In each side plate of a clamp's frame, a bush carries one end of the arm's pivot pin, 7.94 mm in diameter, which turns 101° each way under up to 7.7 kN. The plate is 5 mm thick with a 12 mm seat, opened at 45° to 13.4 mm at its inner face; the arm turns 0.1 mm from that inner face, and a handle leg sweeps past 0.7 mm from the outer one. The bush must not creep out towards either, must last 500,000 cycles with grease and oil, and is needed 10,000 times a year.

Moving parts pass both faces of the plate, so the bush has to stay inside its thickness and be trapped there. It goes in from the inner side. A small rim, 12.83 across with a 45° underside, seats in the plate's countersink, so it cannot move outward. The arm stands in the way of any move inward. At 4.9 long, it ends flush outside and 0.1 below the inner face.

I turn it from 16MnCr5 bar, case harden it for wear, and grind it inside and out. The bore of 8 gives the pin 0.06 of play before pressing, and the outside of 12.03 is 0.03 tight. The chamfer at the leading end starts it squarely.

About 3.7 mm of full cylinder bears in the plate: 7,700 / (12 × 3.7) = 173 MPa, acceptable for a pressed seat that does not slide.

The model, in build123d:

```python
"""Cheek bush."""

from build123d import *

TAIL_BORE, TAIL_SEAT = 8, 12  # bore for the arm's pivot pin, and seat in the side plate
TIGHT = 0.03
RIM, RIM_LAND, RIM_SINK = 0.4, 0.2, 0.7  # countersunk rim of a cheek bush, shut in by the arm
LEAD = 0.6
BREAK = 0.3
SHEET = 5
BUSH_L = SHEET - RIM_SINK + RIM + RIM_LAND  # flush outside

r, end = (TAIL_SEAT + TIGHT) / 2, BUSH_L / 2
with BuildPart() as bush:
    with BuildSketch(Plane.XZ):
        Polygon((TAIL_BORE / 2, -end), (r + RIM, -end), (r + RIM, RIM_LAND - end), (r, RIM + RIM_LAND - end),
                (r, end - LEAD), (r - BREAK, end), (TAIL_BORE / 2, end), align=None)
    revolve(axis=Axis.Z)

result = bush.part
```
